This hollow part centres the gear and table of an antenna scanner on their bearing. Heights run from the bearing's lower face.

- Bearing inner ring: bore 160 mm, height 35, twelve M10 threads on 184 mm, the first at 15°. The fixed outer ring starts at 227.6 mm diameter.
- Above it, clamped by those screws at 25 kN each: a gear 20 mm thick, then a table 18 mm thick, both with 160 mm bores. Two 8 mm dowels on 184 mm, at 90° and 270°.
- The gear must pass over a fixed lid at height 38.
- Encoder ring, 130 x 150 x 10 mm, directly below the bearing.
- A slip ring stands inside: body 80 mm, foot flange 104 mm, to be drawn out upward. Its drive flats lie at 64 to 74; a 3 mm fork with screws on 68 mm radius at ±15° turns them.
- Five a year.

Everything here shares one axis, so the hub is turned from C45 hollow bar and then drilled in a jig.

A 159.96 mm pilot fills the bearing. Above it a 208 mm flange, 5 mm thick, lies on the inner ring only. It lifts the gear to height 40, 2 mm over the lid and clear of the fixed ring. The twelve screws press it with 300 kN on about 12,600 mm², 24 MPa. It has 11 mm holes for them and two 8 mm dowel holes.

The upper pilot, 159.9 mm, goes through the gear and 8 mm into the table, ending at height 68. Two M3 threads there hold the fork at 68 to 71, within the flats. A 129.96 mm neck below takes the encoder ring against a shoulder. The 110 mm bore lets the slip ring's flange out with 3 mm a side. The hub is blackened.

CAD program (build123d, mm):

```python
"""Azimuth hub."""

from functools import cache
from math import cos, radians, sin
from build123d import *

UP, DOWN, RIGHT, LEFT, BACK, FRONT = (0, 0, 1), (0, 0, -1), (1, 0, 0), (-1, 0, 0), (0, 1, 0), (0, -1, 0)


def polar(r, angle):
    return r * cos(radians(angle)), r * sin(radians(angle))


def bolt_circle(d, count, start=0):
    return [polar(d / 2, start + 360 * k / count) for k in range(count)]


PITCH = {2.5: 0.45, 3: 0.5, 4: 0.7, 5: 0.8, 6: 1, 8: 1.25, 10: 1.5, 12: 1.75}
TAP_DRILL = {3: 2.5, 4: 3.3, 5: 4.2, 6: 5, 8: 6.8, 10: 8.5, 12: 10.2}
CLEAR = {2.5: 2.9, 3: 3.4, 4: 4.5, 5: 5.5, 6: 6.6, 8: 9, 10: 11, 12: 13.5}
LEAD_IN = 0.5
PILOT_PLAY = 0.04
WIDE_PLAY = 0.1
BASE_T = 20
BASE_Z = 15
BASE_TOP = BASE_Z + BASE_T
SLEW = (160, 295, 35)
SLEW_INNER = bolt_circle(184, 12, 15)
SEAT_H = 32
GEAR_DOWELS = bolt_circle(184, 2, 90)
AZ_HUB_BORE, AZ_HUB_NECK, AZ_HUB_FLANGE, AZ_FORK_SCREWS = 110, (130, 12), (208, 5), [polar(68, a) for a in (-15, 15)]
GEAR_T = 20
SLEW_Z = BASE_TOP + SEAT_H
GEAR_Z = SLEW_Z + SLEW[2] + AZ_HUB_FLANGE[1]
AZ_HUB_TOP = GEAR_Z + GEAR_T + 8 - SLEW_Z
HIGH = (Align.CENTER, Align.CENTER, Align.MAX)
ACROSS = {UP: RIGHT, DOWN: RIGHT, RIGHT: BACK, LEFT: FRONT, FRONT: RIGHT, BACK: LEFT}


def on(way, x=0, y=0, z=0):
    """A place on a face that looks that way; on upright faces its own y points up."""
    return Plane((x, y, z), ACROSS[way], way).location


def spots(points, level, way=UP):
    """Places on the face at that level, each given by its two other coordinates."""
    axis = [abs(v) for v in way].index(1)
    return [on(way, *point[:axis], level, *point[axis:]) for point in points]


def drill(places, d, depth):
    with Locations(*places):
        Cylinder(d / 2, depth, align=HIGH, mode=Mode.SUBTRACT)


def tap(places, m, depth):
    """Blind threads, with the tap drill's run-out under them."""
    drill(places, m, depth)
    drill(places, TAP_DRILL[m], depth + 3 * PITCH[m])


def outline(points, r=0):
    with BuildSketch() as sketch:
        with BuildLine():
            Polyline(*points, close=True)
        make_face()
        if r:
            fillet(sketch.vertices(), r)
    return sketch.sketch


def steps_profile(start, steps, side, edge):
    """One side of a turned section, with every standing corner chamfered."""
    points = []
    for k, (d, end) in enumerate(steps):
        r = d / 2
        before = k == 0 or side * (d - steps[k - 1][0]) > 2.5 * edge
        after = k == len(steps) - 1 or side * (d - steps[k + 1][0]) > 2.5 * edge
        points += [(r - side * edge, start), (r, start + edge)] if before and edge else [(r, start)]
        points += [(r, end - edge), (r - side * edge, end)] if after and edge else [(r, end)]
        start = end
    return points


def turned(start, steps, bore=0, edge=LEAD_IN, at=Location()):
    """A body of revolution from z = start; steps are (diameter, z where it ends)."""
    end = steps[-1][1]
    inside = steps_profile(start, [(bore, end)], -1, edge) if bore else [(0, start), (0, end)]
    half = outline(steps_profile(start, steps, 1, edge) + inside[::-1])
    revolve(at * Plane.XZ.location * half, Axis.Z.located(at))


@cache
def make_azimuth_hub():
    flange = SLEW[2] + AZ_HUB_FLANGE[1]
    with BuildPart() as p:
        turned(-AZ_HUB_NECK[1], [(AZ_HUB_NECK[0] - PILOT_PLAY, 0), (SLEW[0] - PILOT_PLAY, SLEW[2]), (AZ_HUB_FLANGE[0], flange),
                                 (SLEW[0] - WIDE_PLAY, AZ_HUB_TOP)], AZ_HUB_BORE)
        drill(spots(SLEW_INNER, flange), CLEAR[10], AZ_HUB_FLANGE[1])
        drill(spots(GEAR_DOWELS, flange), 8, AZ_HUB_FLANGE[1])
        tap(spots(AZ_FORK_SCREWS, AZ_HUB_TOP), 3, 8)
    return p.part


result = make_azimuth_hub()
```
